Chassis for the electrics in a microscope's foot; it also closes the foot from below. Yearly need: 3,000. Millimetres from optical axis and bench, y rearward.
- Bears on bosses at z 9.5: feet (±28, -54), (±84, 220); screws (±35.5, 35).
- Room: half width 41.3 at y -50, 43.4 at y 160, 91 from y 218 to 239. Front wall: radius 171.8 about y 110.
- G4 lamp socket, screws 16 apart, back at y 22.5, z 32, facing forward. Lamps are changed from below; hatch screws (±28, 0), in M3 clinch nuts pressed into 4.2 mm holes.
- C14 snap-in inlet for 1.5 mm panels: cut-out 47.5 x 27.5, centre z 31, outer face y 235. Plug force 50 N.
- Supply screws (0, 56.5), (0, 112.5); dimmer board (±28, 158), (±28, 186), on M3 standoffs pressed into 4.2 mm holes; drip guard (±17, 34), its drains (±6, 34); two cable ties.
- Protective earth: M4 stud at (-42, 212).

Everything electrical except the dimmer's potentiometer mounts on one plate, so it can be wired on the bench and then closed into the foot. Galvanised steel, laser-cut and bent, conducts to the earth stud and doesn't burn under the supply. The inlet's snaps ask for a 1.5 mm panel, and the whole plate takes that thickness.

Two tabs are bent up from the same sheet. The rear one is 68 mm wide and holds the inlet. Its weakest section is the two strips beside the cut-out, together 20.5 mm wide: 50 x 13.75 / (20.5 x 1.5² / 6) = 89 MPa when the plug goes in. Notches 2 mm wide beside it keep the bend from tearing the plate.

The front tab, 22 mm wide, carries the lamp socket. It comes out of the 42 mm wide hatch opening, so it costs no extra sheet, and the lamp is reached through the same opening.

Two 4.2 mm holes continue the guard's drains through the floor.

CAD program (CadQuery, mm):

```python
"""Bottom plate."""

import cadquery as cq

SIDES = (-1, 1)
FOOT_H = 8
FEET = [(s * x, y) for x, y in ((28, -54), (84, 220)) for s in SIDES]
PLATE_SCREWS = [(s * 35.5, 35) for s in SIDES]
SHEET = 1.5
CHASSIS_REAR = 235
LAMP_TAB_Y = 24
LAMP_Z = 32
INLET_Z = 31
HATCH_SCREWS = [(s * 28, 0) for s in SIDES]
SUPPLY_Y, SUPPLY_SCREWS = 84.5, [(0, -28), (0, 28)]
GUARD_SCREWS, DRAINS = [(s * 17, 34) for s in SIDES], [(s * 6, 34) for s in SIDES]
BOARD_Y = 172
BOARD_SCREWS = [(s * 28, t * 14) for s in SIDES for t in SIDES]
EARTH_AT = (-42, 212)
TIES = [(34, 60), (34, 120)]


def bent_tab(half, root, outer, top):
    """Upright tab with its foot in the plate; outer is the y of the face outside the bend."""
    way = 1 if outer > root else -1
    inner, bend = outer - way * SHEET, outer - way * 2 * SHEET
    return (
        cq.Workplane("YZ")
        .moveTo(root, FOOT_H)
        .lineTo(bend, FOOT_H)
        .tangentArcPoint((outer, FOOT_H + 2 * SHEET), relative=False)
        .lineTo(outer, top)
        .lineTo(inner, top)
        .lineTo(inner, FOOT_H + 2 * SHEET)
        .tangentArcPoint((bend, FOOT_H + SHEET), relative=False)
        .lineTo(root, FOOT_H + SHEET)
        .close()
        .extrude(half, both=True)
    )


CHASSIS_PLAN = [(31, -58.5), (37.5, -52), (42.5, 169), (90.5, 222), (90.5, 238.5), (36, 238.5), (36, 230)]  # right half
INLET_FLANGE, LAMP_TAB, HATCH = (34, 52), (11, 43), (21, -22)  # half width, and top or front
CHASSIS_HOLES = [
    (FEET + PLATE_SCREWS + GUARD_SCREWS + [(x, SUPPLY_Y + y) for x, y in SUPPLY_SCREWS], 3.4),
    ([(x, BOARD_Y + y) for x, y in BOARD_SCREWS] + HATCH_SCREWS + DRAINS, 4.2),
    ([EARTH_AT], 4.3),
    ([(x + s * 2.5, y) for x, y in TIES for s in SIDES], 3),
]
LAMP_HOLES = [(-8, 2.8), (0, 9), (8, 2.8)]
INLET_CUT = (47.5, 27.5)  # C14 inlet with switch and fuse

plate = (
    cq.Workplane("XY", origin=(0, 0, FOOT_H))
    .polyline(CHASSIS_PLAN + [(-x, y) for x, y in CHASSIS_PLAN[::-1]])
    .close()
    .extrude(SHEET)
)
hatch_rear = LAMP_TAB_Y + 2 * SHEET
plate = plate.cut(
    cq.Workplane("XY", origin=(0, (HATCH[1] + hatch_rear) / 2, 0))
    .rect(2 * HATCH[0], hatch_rear - HATCH[1])
    .extrude(20)
)

plate = plate.union(bent_tab(INLET_FLANGE[0], CHASSIS_REAR - 8, CHASSIS_REAR, INLET_FLANGE[1]))
plate = plate.union(bent_tab(LAMP_TAB[0], LAMP_TAB_Y + 6, LAMP_TAB_Y - SHEET, LAMP_TAB[1]))

plate = plate.cut(cq.Workplane("XY", origin=(0, CHASSIS_REAR, INLET_Z)).box(INLET_CUT[0], 6, INLET_CUT[1]))

for points, d in CHASSIS_HOLES:
    plate = plate.cut(
        cq.Workplane("XY", origin=(0, 0, FOOT_H - 1)).pushPoints(points).circle(d / 2).extrude(SHEET + 2)
    )
for x, d in LAMP_HOLES:
    plate = plate.cut(
        cq.Workplane("XZ", origin=(x, LAMP_TAB_Y + 1, LAMP_Z)).circle(d / 2).extrude(SHEET + 2)
    )

result = plate
```
